Behind the touchscreen on a delivery robot's head, a dark panel fills a shallow bed in the hood and lets two loudspeakers be heard. Take the stop button's axis as the origin, with y toward the screen. The bed is 2 mm deep and follows the hood's crowned surface, which falls about 4 mm toward the back. Its outline is symmetrical, with rounded corners near (163, 63), (149, -55) and (75, -103) mm. The speakers' ducts, 44 mm in diameter, open at x = ±85, y = 0. The stop button stands in a conical well that widens by 22 degrees a side to about 64 mm at the surface; a hand must reach it freely. The panel is wiped daily, carries no load beyond a hand, and 3,000 are needed a year.

This panel has to lie flush in a curved bed, so I mould it to the hood's own surface, 2 mm thick, rather than bend a flat sheet. PC-ABS in a dark colour needs no paint that cloths could wear off. The outline leaves 0.3 mm to the bed all round, and the panel is bonded down, so no screw heads show. The hole for the stop button continues the well's 22 degree cone, which leaves no step under the fingers. Over each speaker are seven slots, 2 mm wide and 5 mm apart. Their lengths follow a 40 mm circle, so they stay inside the 44 mm duct and the bars between them are 3 mm wide. The slots run straight along the mould's opening direction, so they need no slides.

The model, in build123d:

```python
"""Top cover. The stop button's axis stands at x = 0, y = -95, with y toward the screen; z = 0 lies 30 mm under the hood's crown."""

import functools
import math
from build123d import *

FULLNESS = 3.3  # of the plan: 2 is an ellipse
HOOD_PLAN = dict(half=188, back=-223, front=243, full_back=2.8, full_front=3.6, taper=0.02)
HOOD_CROWN = 30
HOOD_EDGE = 24
HOOD_FALL_V = -80
HOOD_FALL = 6
GLASS_V = 86
SPEAKER = (85, -95)
SPEAKER_CONE = 44
GRILLE_SLOT = 2
GRILLE_PITCH = 5
TOP_COVER, TOP_COVER_T = [(163, -32, 18), (149, -150, 85), (75, -198, 130)], 2
STOP_V, STOP_WELL_D, STOP_FLOOR = -95, 64, 8
DRAFT = 0.6


def tan(degrees):
    return math.tan(math.radians(degrees))


def polar(radius, degrees, centre=(0, 0)):
    return centre[0] + radius * math.cos(math.radians(degrees)), centre[1] + radius * math.sin(math.radians(degrees))


def both_sides(points):
    return [(side * x, *rest) for x, *rest in points for side in (-1, 1)]


def symmetric(half):
    """A closed outline from its right half."""
    return [*half, *[(-x, *rest) for x, *rest in half[::-1] if x]]


def outline(corners):
    """A face from corners (x, y) or (x, y, radius)."""
    points, runs = [Vector(*c[:2]) for c in corners], []
    for k, (corner, p) in enumerate(zip(corners, points)):
        a, b = (points[k - 1] - p).normalized(), (points[(k + 1) % len(points)] - p).normalized()
        radius, half = corner[2] if len(corner) > 2 else 0, math.radians(a.get_angle(b)) / 2
        leg = radius / math.tan(half)
        runs.append((p + a * leg, p + (a + b).normalized() * (radius / math.sin(half) - radius), p + b * leg) if radius else (p,))
    edges = []
    for run, following in zip(runs, runs[1:] + runs[:1]):
        if len(run) > 1:
            edges.append(Edge.make_three_point_arc(*run))
        if (following[0] - run[-1]).length > 1e-6:
            edges.append(Edge.make_line(run[-1], following[0]))
    face = Face(Wire(edges))
    return face if face.normal_at().Z > 0 else -face


def rounded(width, length, radius, x=0, y=0):
    return outline([(x + a * width / 2, y + b * length / 2, radius) for a, b in ((1, 1), (-1, 1), (-1, -1), (1, -1))])


def plan(half, back, front, full_back=FULLNESS, full_front=FULLNESS, taper=0, count=32):
    """Points and outward normals round a rounded plan, from the middle of the left side."""
    def point(turn):
        s, c = math.sin(turn), math.cos(turn)
        n = full_front if c > 0 else full_back
        r = (abs(s) ** n + abs(c) ** n) ** (-1 / n)
        y = r * abs(c) * (front if c > 0 else back)
        return Vector(-(half + taper * y) * r * s, y)
    turns = [2 * math.pi * (k / count + 0.25) for k in range(count)]
    return [(point(t), (point(t + 0.01) - point(t - 0.01)).cross(Vector(0, 0, 1)).normalized()) for t in turns]


def ring(points):
    return Wire([Edge.make_spline(list(points), periodic=True, parameters=list(range(len(points) + 1)))])


def hood_ring(inset, w):
    return ring([p - n * inset + Vector(0, 0, w) for p, n in plan(**HOOD_PLAN)])


def crown(v, inset):
    return HOOD_CROWN - inset - HOOD_FALL * (min(v - HOOD_FALL_V, 0) / (HOOD_PLAN["back"] - HOOD_FALL_V)) ** 2


@functools.cache
def dome(inset=0):
    """The hood in its own plane: flat under the glass, falling to the back, rounded all along its edge."""
    edge, middle, rings = plan(**HOOD_PLAN), Vector(0, GLASS_V), [hood_ring(inset - 0.3, -2)]
    for degrees in (12, 28, 44, 60, 75, 90):
        across, up = polar(1, degrees)
        points = [p - n * (HOOD_EDGE - (HOOD_EDGE - inset) * across) for p, n in edge]
        rings.append(ring([p + Vector(0, 0, crown(p.Y, inset) * up) for p in points]))
    for share in (0.96, 0.91, 0.84, 0.75, 0.63, 0.48, 0.3):
        inner = [middle + (p - middle) * share for p in points]
        rings.append(ring([p + Vector(0, 0, crown(p.Y, inset)) for p in inner]))
    return Solid.make_loft(rings)


def draft_pin(seat, way, diameter, length, draft=DRAFT):
    """A round boss or core pin that grows from its seat along a way."""
    return Solid.make_cone(diameter / 2, diameter / 2 + length * tan(draft), length, Plane(seat, z_dir=way))


def stop_well(inset=0):
    return draft_pin((0, STOP_V, STOP_FLOOR - inset), (0, 0, 1), STOP_WELL_D - 18 + 1.4 * inset, 30, 22)


def top_cover_plan(grow=0):
    edge = outline(symmetric(TOP_COVER)).outer_wire()
    return Solid.extrude(Face(edge.offset_2d(grow) if grow else edge), (0, 0, HOOD_CROWN + 10))


with BuildPart() as cover:
    add(dome() & top_cover_plan())
    add([dome(TOP_COVER_T), stop_well()], mode=Mode.SUBTRACT)
    steps = range(-3 * GRILLE_PITCH, 4 * GRILLE_PITCH, GRILLE_PITCH)
    slots = [rounded(GRILLE_SLOT, 2 * math.sqrt((SPEAKER_CONE / 2 - 2) ** 2 - step ** 2), 0.9, u + step, v) for u, v in both_sides([SPEAKER]) for step in steps]
    extrude(slots, HOOD_CROWN + 1, mode=Mode.SUBTRACT)  # grilles of the speakers

result = cover.part
```
